We need a hub between a small reducer and the tool flange below it, because the reducer's screw heads don't fit inside that flange. It turns with the tool.

Measure down from the reducer's output face. The output is 40 mm in diameter and stands 3 mm out of the fixed housing, which is 55 mm across. It has seven M5 threads on a 31.5 mm circle, spaced 45°. In the eighth place a 5 mm dowel stands out 18 mm and goes on into the flange.

The tool flange is 50 mm across. The floor of its upper recess lies 13.5 mm below the output face; the recess is 45 mm wide and 2 mm deep. Four M5 screws come up through it on a 14.5 mm circle, at 45° to the dowel, and reach 10 mm past the floor.

Peak torque is 21 N m. Tilting moment stays below the reducer's limit of 110 N m. Tools must run true. Volume is 150 a year; the hall is dry.

Running true comes first, so both ends locate on diameters. The upper end has a 40 mm bore, 2 mm deep, over the reducer's output, and its rim clears the housing by 1 mm. The lower end has a 45 mm spigot for the flange's recess. Both are turned, which suits a round piece, with the holes drilled afterwards.

The seven M5 screws go in from below. Their heads sink into counterbores 9.5 mm wide and 5.5 mm deep, flush inside the lower face, with 8 mm of metal left to clamp. The flange then covers them. Its own four screws find M5 threads right through the hub.

At four places a thread and a counterbore lie on the same radius, with only about 1.3 mm between them. That is the thinnest spot and a reason for strong 7075.

The dowel passes through a slot that is close across and 0.6 mm longer along the radius. It sets the angle without fighting the pilots.

CAD program (CadQuery, mm):

```python
"""Output hub. It takes all seven screws of the reducer's output, whose heads the tool's pattern has no room for. Its lower face lies on z = 0."""

import math
import cadquery as cq

CLEAR = {3: 3.4, 4: 4.5, 5: 5.5, 6: 6.6, 8: 9, 10: 11}
LEAD_IN = 0.5
PILOT_PLAY = 0.04  # in the bores that take a bought unit's pilot
DOWEL_PLAY, DOWEL_SLOT = 0.03, 0.6  # across and along the radial slot that takes a dowel's free end
BAR = 16
DECK_T = 8
DECK_TOP = DECK_T - BAR / 2
WRIST_OUTPUT_D, WRIST_OUTPUT_L, WRIST_OUTPUT_PCD, WRIST_OUTPUT_SCREW, WRIST_DOWEL = 40, 19.5, 31.5, 5, 5  # the reducer's output, ISO 9409-1-31.5-7-M5
WRIST_OUTPUT_Z = DECK_TOP - WRIST_OUTPUT_L
TOOL_D = 50
TOOL_Z = -51
TOOL_FLOOR = 18
TOOL_REGISTER = 2
HUB_SPIGOT, HUB_PCD, HUB_SCREW, HUB_CBORE, HUB_CBORE_DEPTH = 45, 14.5, 5, 9.5, 5.5  # the hub between output and tool flange
HUB_L = WRIST_OUTPUT_Z - TOOL_Z - TOOL_FLOOR


def polar(r, angle):
    return r * math.cos(math.radians(angle)), r * math.sin(math.radians(angle))


def ring_of(pcd, count, start=0):
    return [polar(pcd / 2, start + 360 * k / count) for k in range(count)]


HUB_HOLES = ring_of(HUB_PCD, 4, 45)
OUTPUT_HOLES = ring_of(WRIST_OUTPUT_PCD, 8, 180)[1:]
WRIST_PIN = (-WRIST_OUTPUT_PCD / 2, 0)


def register(outside, bore, floor):
    """The end of a turned outline: a rim round a shallow bore, with its lead-in."""
    r, inner, top = outside / 2, (bore + PILOT_PLAY) / 2, floor + TOOL_REGISTER
    return (r, top - LEAD_IN), (r - LEAD_IN, top), (inner + LEAD_IN, top), (inner, top - LEAD_IN), (inner, floor), (0, floor)


r, spigot, step = TOOL_D / 2, HUB_SPIGOT / 2, TOOL_REGISTER + LEAD_IN
hub = (
    cq.Workplane("XZ")
    .polyline([(0, 0), (spigot - LEAD_IN, 0), (spigot, LEAD_IN), (spigot, step), (r, step), *register(TOOL_D, WRIST_OUTPUT_D, HUB_L)])
    .close()
    .revolve(360, (0, 0), (0, 1))
    .faces("<Z")
    .workplane(origin=(0, 0, 0))
    .pushPoints(OUTPUT_HOLES)
    .cboreHole(CLEAR[WRIST_OUTPUT_SCREW], HUB_CBORE, HUB_CBORE_DEPTH)
    .pushPoints(HUB_HOLES)
    .hole(HUB_SCREW)
    # The slot points at the pilot, so that the dowel sets only the angle.
    .pushPoints([WRIST_PIN])
    .slot2D(WRIST_DOWEL + DOWEL_SLOT, WRIST_DOWEL + DOWEL_PLAY)
    .cutBlind(-HUB_L)
)

result = hub
```
